- Lowest part of a driverless tractor's bumper, below the slot through which its safety scanner looks.
- Datum: floor, centreline, bumper's tip.
- The bumper above has a pointed plan: tip at 0, corners 457 out and 114 back, then straight to the rear. It is 10 thick and meets this part 242 back.
- Scanner: axis 69 back, scan plane 141.5 above the floor, adjustable by 3° of pitch and 1.5° of roll. Nothing may enter the beam.
- Two shelves behind, 6 thick, tops at 106, from 120 out to the corners, bear on the frame.
- Knock: 5 kN rearward at the tip.
- The front wheel is 312 behind the tip; ramps rise 2.5%.
- 200 a year.

Matching the bumper's plan and thickness lets the two be welded end to end, so this is 10 mm S235, laser cut flat and bent three times: 28° at the tip and 76° at each corner.

The beam shapes the top edge. Rolled by 1.5°, it sinks 12 mm at the corners, 457 to the side of the scanner. So the edge falls from 128 at the tip to 106 there, where it stays over 20 clear.

Between the shelves the plate spans 240: 5 kN × 240 / 4 = 300 N·m. At the tip it is 100 high, which gives 180 MPa, under the yield of 235 but without much to spare.

A toe at the tip comes down to 28 above the floor. At the foot of a ramp it loses 312 × 0.025 = 8 of that. Beside it the lower edge rises to 76 in two notches, then runs at 50 to the ends.

The model, in CadQuery:

```python
"""Bottom guard."""

import math
import cadquery as cq


def across(half):
    """A line from -x to +x, from the corners of its +x half, given from the middle outward."""
    return [*[(-x, y) for x, y in reversed(half) if x], *half]


HALF_WIDTH = 457
BAND_T = 10
BEND_R = 12
BAND_Z0, BAND_CORNER_Y = 50, 114
SLOT_TIP, SLOT_CORNER, SLOT_END_Y = (128, 155), (106, 178), 268
SCANNER_Z = sum(SLOT_TIP) / 2
TOE_Z, NOTCH_Z = 28, 76
END_Y = SLOT_END_Y - 26

front, side, land, deep = math.hypot(HALF_WIDTH, BAND_CORNER_Y), END_Y - BAND_CORNER_Y, 20, 15

# the inner face of the sheet, BAND_T behind the outer one
inner_x = HALF_WIDTH - BAND_T
inner_tip_y = BAND_T * front / HALF_WIDTH
inner_corner_y = inner_tip_y + inner_x * BAND_CORNER_Y / HALF_WIDTH


def prism(half, r):
    """An upright block over the plan, with its front corners rounded."""
    return (
        cq.Workplane("XY", origin=(0, 0, TOE_Z))
        .polyline(across(half)).close()
        .extrude(SCANNER_Z - TOE_Z)
        .edges("|Z and (not >Y)").fillet(r)
    )


band = prism([(0, 0), (HALF_WIDTH, BAND_CORNER_Y), (HALF_WIDTH, END_Y)], BEND_R + BAND_T).cut(
    prism([(0, inner_tip_y), (inner_x, inner_corner_y), (inner_x, END_Y)], BEND_R)
)

# x runs from the tip toward the corner, y is the height
face = cq.Plane(
    origin=(0, 0, 0),
    xDir=(HALF_WIDTH, BAND_CORNER_Y, 0),
    normal=(BAND_CORNER_Y, -HALF_WIDTH, 0),
)

face_slot = (
    cq.Workplane(face)
    .polyline([(0, SLOT_TIP[0]), (8, SLOT_TIP[0]), (front - land, SLOT_CORNER[0]), (front, SLOT_CORNER[0]),
               (front, SLOT_CORNER[1]), (front - land, SLOT_CORNER[1]), (8, SLOT_TIP[1]), (0, SLOT_TIP[1])])
    .close()
    .extrude(deep, both=True)
)
flank_slot = (
    cq.Workplane("YZ", origin=(HALF_WIDTH, BAND_CORNER_Y, SLOT_CORNER[0]))
    .rect(SLOT_END_Y - BAND_CORNER_Y, SLOT_CORNER[1] - SLOT_CORNER[0], centered=False)
    .extrude(deep, both=True)
)

notch = (
    cq.Sketch()
    .polygon([(92, TOE_Z), (105, NOTCH_Z), (362, NOTCH_Z), (367, BAND_Z0),
              (front, BAND_Z0), (front, 0), (92, 0), (92, TOE_Z)])
    .vertices(">Y").fillet(5)
)
face_notch = cq.Workplane(face).placeSketch(notch).extrude(deep, both=True)
flank_notch = (
    cq.Workplane("YZ", origin=(HALF_WIDTH, BAND_CORNER_Y, 0))
    .rect(side + 10, BAND_Z0, centered=False)
    .extrude(deep, both=True)
)

for opening in (face_slot, flank_slot, face_notch, flank_notch):
    band = band.cut(opening).cut(opening.mirror("YZ"))

result = band
```
